This is the base of a 93 kg indoor robot that carries 400 kg; 1,000 a year. From the floor midway between the drive wheels (x right, y forward, z up, mm) it seats, on M8: lift pivot blocks (±176,-145,100), 34 apart; rocker-pin stands (±176,145,44), 72 apart; rocker-pin blocks (±217.6,130,44), 38 apart; lift reducer (0,-85,44), 62 × 78; rear caster plates (±100,-235,92), 104 square; battery ears (±155,205,100); also M6 buffers (±176,-64,46) and (±202,215,46), crank stops (±50,-85±31,76), a downward camera (0,0,76) and servo drivers (±209,-188,42) on M5, and covers at z 74. Bumpers bond to its outer face, 521 × 736 with ends bowed to R548; 150 × 35 wheels 500 apart with their motors (y 0, z 75) and casters (sweep radius 59 at the rear and 55 at the front, front ones at ±145,280) hang through it, rocker pins come out sideways at (y 130, z 64), the reducer presses down with 4.3 kN, each rocker pin up with 2.7 kN, and 25 mm stays free below.

So many seats at different heights suit one casting: A356 in sand, with the pads milled afterwards. Tooling for die casting would be dear for 1,000 pieces of this size.

The mould parts at z 35, just under the top of a 6 mm floor, and the walls have 1.5° of draft. The underside is at z 30. A 6 mm rim up to z 72 stiffens the edge and backs the bumpers; a gap in each side lets the rocker pin out.

Two 10 mm spines run from the rear casters past the lift reducer to a 16 mm bulkhead at y 45. They carry the reducer's push across the floor, and dip to z 67 where the cranks turn above them.

A floor this thin freezes before the bosses do. Beads 14 mm wide and 5 mm high therefore lead metal to the outlying ones. Openings for wheels, motors and casters are cast in, so little is milled but pads and holes.

CAD program (build123d, mm):

```python
"""Chassis."""

import math
from build123d import *

length = 780
width = 545
clearance = 30
end_r, corner_r, set_back = 560, 90, 10
band_z = 74
arch_screw = (241, 107)
bumper_t = 12
bumper_ribs = (39, 65)
bumper_screws = (205, 245)
edge_break = 0.5
rocker_x = 208
rocker_y = 130
rocker_z = 64
buffer_at = [(176, -64), (202, 215)]
buffer_z = 46
buffer_d = 25
pin_gate_w = 28
pin_gate_z = 49
pin_cover_z = 59
pin_cover_screws = 42
caster_x = 100
caster_y = 235
caster_h = 92
caster_well = 61
caster_posts = 104
front_caster_x, front_caster_y, front_well = 145, 280, 57
pin_d = 16
big_pin_d = 20
big_flange = 1.5
end_play = 0.2
lead_in = 0.5
block_t = 16
dowel_d = 6
pivot_block = dict(long=50, high=38, centre=18, screws=34, bore=pin_d, top_dowel=True)
rocker_block = dict(long=54, high=38, centre=20, screws=38, bore=big_pin_d, set_screw=6)
stand_screws = 72
crank_y = -85
crank_z = 90
gearbox_h = 92
gearbox_holes = (62, 78)
link_x = 168
pivot_y = 145
pivot_z = 118
sensor_plate_x = 110
sensor_bracket_y = -73
battery_l = 82
battery_y = 181
battery_gap = 2
battery_ear = (155, 205)
battery_ear_z = 100
dock_x = 123
dock_y = 154
dock_w = 34
dock_screws = 18
dock_ear = 23
driver_x = 209
driver_y = -188
driver_screws = 148
camera_screws = 72
camera_z = 76
camera_hole = 56
laser_y = 314
laser_feet = 52
contactor_at = (120, -130)
contactor_screws = 60
sounder_at, sounder_screws, resistor_at, resistor_screws = (0, 300), 44, (93, -316), 56
strip_hole = (200, bumper_ribs[1])
duct_w = 44
chain_x = -22
chain_holes = (19, 33)
chain_foot_z = 89
chassis_clip_at = (-114, -46)
floor_t, drag_h, rim_z, rim_t, rib_t, draft, root_r, edge_r, pad_z = 6, 5, 72, 6, 6, 1.5, 3, 1, 42
spine_x, spine_t, spine_z, saddle_z, dog_pad_z, dog_pad_y, collar_z, nose_rib_x = 50, 10, 74, 67, 76, 31, 64, 70
bulkhead_y, bulkhead_t, bulkhead_z, jamb_x, jamb_t, jamb_z = 45, 16, 84, 153, 18, 70
apron_x, apron_w, apron_z, cross_y, cross_t, cross_z = 170, 40, 40.5, -165, 12, 56
tail_rib_end, feed_t, feed_z, bead_t, twin_bead_t, bead_z = (235, -305), 16, 45, 14, 20, 41
gate_y = -168
gate_w = 36
gate_h = 16
gate_taper = 5
wheel_bay = [(62, 37), (184, 37), (184, 49), (230, 49), (230, 84), (280, 84)]
pillar_x, pillar_ys, sill_xs, sill_inset, tray_pillars = 238, (155, 265), {-1: (75, 140), 1: (75, 110)}, 32, [(38, 260), (nose_rib_x, 311)]
threads = {3: (0.5, 2.5, 3.4), 4: (0.7, 3.3, 4.5), 5: (0.8, 4.2, 5.5), 6: (1, 5, 6.6), 8: (1.25, 6.8, 9), 10: (1.5, 8.5, 11), 12: (1, 11, 12.5)}
ADD = Mode.ADD
CUT = Mode.SUBTRACT
sides = (-1, 1)


def tan(degrees):
    return math.tan(math.radians(degrees))


def grid(dx, dy, at=(0, 0)):
    """The corners of a rectangle, or a pair of points if one side is 0."""
    return [(at[0] + i * dx / 2, at[1] + j * dy / 2) for i in (sides if dx else (0,)) for j in (sides if dy else (0,))]


def both(points):
    return [(s * x, y) for s in sides for x, y in points]


def end_y(x, inset):
    return length / 2 - set_back - end_r + math.sqrt((end_r - inset) ** 2 - x * x)


floor_z = clearance + floor_t
parting_z = clearance + drag_h
post_x = link_x + block_t / 2
rocker_gap = big_flange + end_play / 2
rocker_block_xs = (post_x, rocker_x + rocker_gap + block_t / 2)
pedestal_z, rocker_pad_z, gearbox_z = pivot_z - pivot_block["centre"], rocker_z - rocker_block["centre"], crank_z - gearbox_h / 2
pivots, rocker_seats = grid(2 * post_x, 2 * pivot_y), both([(x, rocker_y) for x in rocker_block_xs])
pedestals, stand_reach = pivots[::2], pivot_y - rocker_y
stand_feet, stand_towers = (grid(0, pitch, (0, stand_reach)) for pitch in (stand_screws, pivot_block["screws"]))
rocker_feet = [[(x, y + dy) for _, dy in feet] for (x, y), feet in zip(rocker_seats, 2 * [stand_feet, grid(0, rocker_block["screws"])])]
seat_lines = [(grid(0, pivot_block["screws"], at), pedestal_z) for at in pedestals] + [(feet, rocker_pad_z) for feet in rocker_feet]
casters = both([(front_caster_x, front_caster_y)]) + both([(caster_x, -caster_y)])
cover_pillars = [(s * pillar_x, e * y) for e in sides for s in sides for y in pillar_ys]
sill_pillars = [(s * x, e * end_y(x, sill_inset)) for e in sides for s in sides for x in sill_xs[e]]
dog_pads, gearbox_dowels = grid(2 * spine_x, 2 * dog_pad_y, (0, crank_y)), grid(0, gearbox_holes[1], (0, crank_y))
dowel_seats = ((rocker_seats, rocker_pad_z), (pedestals, pedestal_z), (gearbox_dowels, gearbox_z))
sensor_feet = grid(0, 15, (sensor_plate_x + 22, sensor_bracket_y + 9))
battery_feet, pocket_ys = both([battery_ear]), [battery_y + e * (battery_l / 2 + battery_gap + rib_t / 2) for e in sides]
dock_feet = grid(dock_screws, 0, (dock_x, dock_y - dock_ear))
pin_cover_seats = [Plane((s * (width / 2 - bumper_t - (pin_cover_z - parting_z) * tan(draft)), rocker_y, pin_cover_z), (0, s, 0), (s, 0, tan(draft))) for s in sides]
bumper_screw_z = sum(bumper_ribs) / 2
chain_y = bulkhead_y
chain_feet = [(chain_x - x, chain_y) for x in chain_holes]
bosses = {
    "pivot blocks": ([p for at in pedestals for p in grid(0, pivot_block["screws"], at)], pedestal_z, 8),
    "battery": (battery_feet, battery_ear_z, 8),
    "caster plates": ([p for at in casters[2:] for p in grid(caster_posts, caster_posts, at)], caster_h, 8),
    "floor camera": (grid(camera_screws, 0), camera_z, 5),
    "pillars": (cover_pillars + sill_pillars + both(tray_pillars) + [chassis_clip_at], band_z, 5),
    "wheel arches": (grid(2 * arch_screw[0], 2 * arch_screw[1]), band_z, 5),
    "rocker blocks": ([p for feet in rocker_feet for p in feet], rocker_pad_z, 8),
    "lift reducer": (grid(*gearbox_holes, (0, crank_y)), gearbox_z, 8),
    "buffers": (both(buffer_at), buffer_z, 6),
    "cable chain": (chain_feet, chain_foot_z, 5),
    "battery socket": (dock_feet, pad_z, 5),
    "drivers": (both(grid(0, driver_screws, (driver_x, driver_y))), pad_z, 5),
    "contactor": (grid(contactor_screws, 0, contactor_at), pad_z, 5),
    "sensor bracket": (sensor_feet, pad_z, 5),
    "laser bracket": (grid(2 * laser_feet, 0, (0, laser_y)), pad_z, 5),
    "sounder": (grid(sounder_screws, 0, sounder_at), pad_z, 5),
    "brake resistors": (both(grid(resistor_screws, 0, resistor_at)), pad_z, 5),
}
boss_d, thread_depth = {5: 12, 6: buffer_d, 8: 20}, {5: 14, 6: 11, 8: 19, 10: 29}
plain_pads = {"crank dogs": (dog_pads, dog_pad_z, 5), "reducer dowels": (gearbox_dowels, gearbox_z, 8)}  # sized like the bosses, without a thread
thread_exits = [(at, size) for at, top, size in bosses.values() if top - thread_depth[size] < clearance]  # in the underside


def rod(d, z0, z1, at=((0, 0),), plane=Plane.XY, mode=ADD):
    with BuildSketch(plane.offset(z0)) as section:
        with Locations(*at):
            Circle(d / 2)
    extrude(section.sketch, z1 - z0, dir=plane.z_dir, mode=mode)


def bore(d, z0, z1, at=((0, 0),), plane=Plane.XY):
    rod(d, z0, z1, at, plane, CUT)


def polygon(points, plane=Plane.XY, r=0):
    clockwise = sum(a[0] * b[1] - a[1] * b[0] for a, b in zip(points, points[1:] + points[:1])) < 0
    with BuildSketch(plane) as section:
        Polygon(*(points[::-1] if clockwise else points), align=None)
        if r:
            fillet(section.vertices(), r)
    return section.sketch


def revolved(points, at, plane=Plane.XY):
    """A profile of (radius, z) revolved at each place."""
    solid = Solid.revolve(polygon(points, Plane.XZ).face(), 360, Axis.Z)
    return [plane.location * Pos(*p) * solid for p in at]


def turned(points, at=((0, 0),), plane=Plane.XY, mode=ADD):
    add(revolved(points, at, plane), mode=mode)


def seat(d, z0, z1, at=((0, 0),), plane=Plane.XY, mouths=(1, 1), c=lead_in):
    """A reamed or bored hole with lead-in chamfers."""
    r = d / 2
    low = [(r + c, z0), (r, z0 + c)] if mouths[0] else [(r, z0)]
    high = [(r, z1 - c), (r + c, z1)] if mouths[1] else [(r, z1)]
    turned([(0, z0), *low, *high, (0, z1)], at, plane, CUT)


def drill_depth(size, depth):
    return depth + 2 * threads[size][0]


def blind_thread(size, top, depth):
    core, end = threads[size][1] / 2, top - drill_depth(size, depth)
    return [(0, top), (size / 2, top), (size / 2, top - depth), (core, top - depth), (core, end), (0, end - core * tan(20))]


def plan(w, l, end, corner, z):
    """Straight sides, bowed ends and round corners."""
    cx = w / 2 - corner
    rise = math.sqrt((end - corner) ** 2 - cx**2)
    cy, tx, ty = l / 2 - end + rise, cx * end / (end - corner), l / 2 - end + rise * end / (end - corner)
    with BuildSketch(Plane.XY.offset(z)) as section:
        with BuildLine():
            for s in sides:
                Line((s * w / 2, -s * cy), (s * w / 2, s * cy))
                RadiusArc((s * w / 2, s * cy), (s * tx, s * ty), -corner)
                RadiusArc((s * tx, s * ty), (-s * tx, s * ty), -end)
                RadiusArc((-s * tx, s * ty), (-s * w / 2, s * cy), -corner)
        make_face()
    return section.sketch


def outline(inset, z):
    return plan(width - 2 * inset, length - 2 * (set_back + inset), end_r - inset, corner_r - inset, z)


def flank(top_w, high, whole):
    """The section of a cast rib, or half that of a boss: drafted, with a root radius that runs into the floor."""
    r = min(root_r if whole else root_r + 1, high - 0.5)
    root = top_w / 2 + (high - r) * tan(draft)
    with BuildSketch(Plane.XZ) as section:
        with BuildLine():
            Polyline((root + r, -0.4), (0, -0.4), (0, high), (top_w / 2, high), (root, r))
            RadiusArc((root, r), (root + r, -0.4), -1.4 * r)
        make_face()
        if whole:
            mirror(about=Plane.YZ)
    return section.sketch.face()


def cast_bosses(floor, d, high, at, stock=0):
    solid = Solid.revolve(flank(d - 2 * stock * tan(draft), high + stock, False), 360, Axis.Z)
    return [floor * Pos(*p) * solid for p in at]


def cast_rib(floor, t, high, a, b, stock=0):
    solid = Solid.extrude(flank(t - 2 * stock * tan(draft), high + stock, True), (0, math.dist(a, b), 0))
    return floor * Pos(*a) * Rot(0, 0, math.degrees(math.atan2(a[0] - b[0], b[1] - a[1]))) * solid


def chassis_casting(stock=0):
    """A ribbed tray, parted just under the top of its floor; stock is what the pads carry before they are milled."""
    floor = Pos(0, 0, floor_z)
    edge, post = width / 2 - bumper_t - 5, caster_posts / 2
    # Beads in the floor lead metal from the nearest riser to each pillar's boss while it freezes
    pedestal_end, corner_post, elbow = (post_x, -pivot_y - pivot_block["screws"] / 2), (caster_x + post, -caster_y - post), (nose_rib_x, pocket_ys[1])
    beads = [
        [battery_ear, elbow, (nose_rib_x, sill_pillars[-2][1]), sill_pillars[-1]],
        [(nose_rib_x, tray_pillars[0][1]), tray_pillars[0]],
        [buffer_at[1], (pillar_x, pillar_ys[1])],
        [pedestal_end, (pillar_x, -pillar_ys[0]), (arch_screw[0], -arch_screw[1])],
        [(pillar_x, -pillar_ys[1]), corner_post, sill_pillars[3], sill_pillars[2]],
    ]
    ribs = [
        ((post_x, -pivot_y), (post_x, buffer_at[0][1] - 18), 62, rib_t),
        ((post_x, -pivot_y - 17), (caster_x + post, post - caster_y), 84, rib_t),
        ((caster_x - post, -caster_y - post), (caster_x - post, -end_y(caster_x - post, bumper_t + 4)), 60, rib_t),
        ((caster_x + post, -caster_y - post), tail_rib_end, 60, rib_t),
        ((nose_rib_x, pocket_ys[1]), (nose_rib_x, end_y(nose_rib_x, bumper_t + 5)), 50, rib_t),
        *(((jamb_x, y), (edge, y), bead_z, bead_t) for _, y in rocker_feet[3]),
        *((a, b, bead_z, bead_t) for bead in beads for a, b in zip(bead, bead[1:])),
        # Each buffer's pad is fed from the nearest riser through a low, wide rib
        ((post_x, pivot_block["screws"] / 2 - pivot_y), buffer_at[0], feed_z, feed_t),
        (battery_ear, buffer_at[1], feed_z, feed_t),
        # Each spine dips to a saddle under its crank's boss
        ((spine_x, post - caster_y), (spine_x, crank_y - dog_pad_y), spine_z, spine_t),
        ((spine_x, crank_y - dog_pad_y), (spine_x, crank_y + dog_pad_y), saddle_z, spine_t),
        ((spine_x, crank_y + dog_pad_y), (spine_x, bulkhead_y), spine_z, spine_t),
        ((camera_screws / 2, 0), (spine_x, 0), spine_z - 1, spine_t),
        ((jamb_x, bulkhead_y), (jamb_x, battery_ear[1]), jamb_z, jamb_t),
        # The battery's pocket, with a duct through it for the signal leads
        ((spine_x, bulkhead_y), (spine_x, pocket_ys[0]), cross_z - 1, rib_t),
        *(((duct_w / 2, y), (dock_x - dock_w / 2 - 6, y), cross_z, rib_t) for y in pocket_ys),
    ]
    features = [cast_rib(floor, t, top - floor_z, (s * a[0], a[1]), (s * b[0], b[1])) for s in sides for a, b, top, t in ribs]
    for x, y, top, t in ((jamb_x, bulkhead_y, bulkhead_z, bulkhead_t), (post_x, cross_y, cross_z, cross_t)):
        features.append(cast_rib(floor, t, top - floor_z, (-x, y), (x, y)))
    # Three more beads feed the lift reducer's pads, the harness clip's boss and the sensor bracket's pair
    features += [cast_rib(floor, bead_t, bead_z - floor_z, (x, y), (spine_x, y)) for x, (_, y) in zip((-spine_x, chassis_clip_at[0]), gearbox_dowels)]
    features.append(cast_rib(floor, twin_bead_t, bead_z - floor_z, (sensor_feet[0][0], buffer_at[0][1]), buffer_at[0]))
    features += cast_bosses(floor, jamb_t + 6, bulkhead_z - floor_z + 1, grid(2 * jamb_x, 0, (0, bulkhead_y + 3)))
    features += cast_bosses(floor, bead_t + 1, bead_z - floor_z, both([elbow]))
    # The floor is thicker between the rocker stands and the pocket's jambs, and round the camera's window
    features += [cast_rib(floor, apron_w, apron_z - floor_z, (s * apron_x, bulkhead_y - 10), (s * apron_x, front_caster_y - 30)) for s in sides]
    features += cast_bosses(floor, camera_screws, pad_z - floor_z, [(0, 0)])
    features += cast_bosses(floor, 2 * (caster_well + rib_t), collar_z - floor_z, casters[2:])
    pads = [b for at, top, size in (bosses | plain_pads).values() for b in cast_bosses(floor, boss_d[size], top - floor_z, at, stock)]
    features += [cast_rib(floor, block_t - 2, top - floor_z, *line, stock) for line, top in seat_lines]
    levels = [(z, abs(z - parting_z) * tan(draft)) for z in (clearance, parting_z, parting_z + 80)]
    with BuildPart() as part:
        extrude(outline(bumper_t, parting_z), rim_z - parting_z, taper=draft)
        extrude(-outline(bumper_t, parting_z).face(), drag_h, taper=draft)
        extrude(-outline(bumper_t + rim_t + 1, rim_z).face(), rim_z - floor_z, taper=draft, mode=CUT)
        fillet(part.edges().filter_by_position(Axis.Z, floor_z - 0.1, floor_z + 0.1), root_r + 1)
        add(features)
        add(pads)
        for s in sides:
            bays = [polygon([(s * (x - g), e * (y + g)) for e in sides for x, y in wheel_bay[::e]], Plane.XY.offset(z), 4) for z, g in levels]
            loft(bays, ruled=True, mode=CUT)
        for r, at in ((front_well, casters[:2]), (caster_well, casters[2:]), (camera_hole / 2 - 3, [(0, 0)])):
            turned([(0, clearance), *((r + g, z) for z, g in levels), (0, levels[-1][0])], at, mode=CUT)
        fillet(part.faces().sort_by(Axis.Z)[0].edges(), edge_r)
        # A gap in each side of the rim, through which the rocker's pin is drawn
        gap = [(rocker_y + e * (pin_gate_w / 2 + h * tan(2 * draft)), pin_gate_z + h) for e in sides for h in (0, 40)[::e]]
        for s in sides:
            extrude(polygon(gap, Plane.YZ.offset(s * rim_x(rim_z)), 6), rim_t + 4, both=True, mode=CUT)
    return part.part


def rim_x(z):
    return width / 2 - bumper_t - abs(z - parting_z) * tan(draft)


casting = chassis_casting()
with BuildPart() as part:
    add(casting)
    gate_flat = [(gate_y + e * (gate_w / 2 - h * tan(gate_taper)), parting_z + h) for e in sides for h in (0, gate_h)[::e]]
    extrude(polygon(gate_flat, Plane.YZ.offset(rim_x(parting_z))), -2)
    add([hole for at, top, size in bosses.values() for hole in revolved(blind_thread(size, top, thread_depth[size]), at)], mode=CUT)
    add([mouth for at, size in thread_exits for r in [size / 2 + edge_break] for mouth in revolved([(0, clearance), (r, clearance), (0, clearance + r)], at)], mode=CUT)
    for plane in pin_cover_seats:
        bore(4, -rim_t - 2, 1, grid(pin_cover_screws, 0), plane)
    for at, top in dowel_seats:
        seat(dowel_d, top - 8, top, at, mouths=(0, 1))
    for s in sides:
        bore(4, s * (width / 2 - bumper_t - 9), s * width / 2, both([(y, bumper_screw_z) for y in bumper_screws]), Plane.YZ)
    bore(4.5, width / 2 - bumper_t - 9, width / 2, both([strip_hole]), Plane.YZ)

result = part.part
```
